- Job: carries a servo cylinder's force from its piston out to the head joint, sliding through a lined bush and a wiper.
- Datum: the rod's seat in the piston, z outward.
- Piston: thread M26 × 1.5 below the seat, 38 mm deep but shared with a nut's 12 mm nose; bore Ø30 for 7 mm above it.
- Bush: bore 30.02 mm. At the end of the working stroke it starts at z 17.
- Retracted, the cap's outer face is at z 194. The head joint's collar, Ø30, must stay just clear of it.
- Head joint: thread M22 × 1.5, 26 mm long.
- A ball screw stands inside the rod. Its tip carries a Ø18.7 guide bush, and reaches z 160 when retracted.
- Load: 3.8 kN push or pull, at up to 500 mm/s.
- Both threaded joints are tightened by hand. 360 a year.

The screw has to run inside the rod, so it starts as C45 tube with a 19.05 mm bore, in which the tip bush slides. Strength comes easily: in the relief behind the M26 thread, 156 mm² carry 3,800 N at 24 MPa.

The outside is ground to 29.93 mm and hard chromed to 29.97 mm, which leaves 0.05 mm in the bush. The chrome stands up to wiper and dust.

Below the seat, a 20 mm spigot carries the M26 thread. The ground outside centres the rod in the piston, so the thread needn't. Above, the rod reaches z 195, 1 mm past the cap. Its M22 thread is 28 mm deep, and with its relief ends at z 164, 4 mm beyond the screw's tip.

A Ø4 cross hole at z 10 takes a pin spanner and vents the bore. It stays 5 mm short of the bush at the end of the stroke, so its edge stays off the lining in normal running.

The part in FreeCAD (millimetres):

```python
"""Rod. Here z = 0 is the inner end of the M26 spigot; the seat, the brief's datum, is at z = 20."""

import FreeCAD as App
import Part
from FreeCAD import Vector

LEAD_IN = 0.5
SHAFT_LEAD_IN = 1
EDGE = 0.3
RELIEF_W, RELIEF_DEPTH = 3.15, 1.15  # behind threads of 1.5 pitch
RELIEF_OVER = 0.4  # a relief's diameter over its inside thread
HOOK_D = 4  # holes for a pin spanner DIN 1810 B
NOSE_M = 26
ROD_FIT, ROD_PLAY, CHROME = 30, 0.03, 0.02
ROD_BORE, ROD_L, ROD_SPIGOT_L = 19.05, 215, 20  # 3/4 inch bore of the tube
ROD_PILOT_L = 7  # of its ground outside, in the piston
ROD_HOOK_Z = ROD_SPIGOT_L + ROD_PILOT_L + 3  # stays below the bush, and vents the rod's bore
ROD_D = ROD_FIT - ROD_PLAY - 2 * CHROME  # as ground
END_M = 22
ROD_TAP = 28
C = LEAD_IN


def broken(points):
    """A closed profile as (diameter, z) corners, with its chamfers cut."""
    corners = [Vector(p[0] / 2, 0, p[1]) for p in points]
    out = []
    for k, (p, here) in enumerate(zip(points, corners)):
        if len(p) == 2:
            out.append(here)
        else:
            out += [here + (other - here).normalize() * p[2] for other in (corners[k - 1], corners[(k + 1) % len(corners)])]
    return out


def half_section(*points):
    outline = broken(points)
    return Part.Face(Part.makePolygon(outline + outline[:1]))


ROD_SPIGOT = [(NOSE_M, 0, SHAFT_LEAD_IN), (NOSE_M, ROD_SPIGOT_L - RELIEF_W), (NOSE_M - 2 * RELIEF_DEPTH, ROD_SPIGOT_L - RELIEF_W),
              (NOSE_M - 2 * RELIEF_DEPTH, ROD_SPIGOT_L), (ROD_D, ROD_SPIGOT_L, EDGE)]

tap_end = ROD_L - ROD_TAP
section = half_section((ROD_BORE, 0, C), *ROD_SPIGOT, (ROD_D, ROD_L, C), (END_M, ROD_L), (END_M, tap_end), (END_M + RELIEF_OVER, tap_end),
                       (END_M + RELIEF_OVER, tap_end - RELIEF_W), (ROD_BORE, tap_end - RELIEF_W))
rod = section.revolve(Vector(0, 0, 0), Vector(0, 0, 1), 360)
rod = rod.cut(Part.makeCylinder(HOOK_D / 2, ROD_D, Vector(0, 0, ROD_HOOK_Z), Vector(0, -1, 0)))

result = rod
Part.show(result)
```
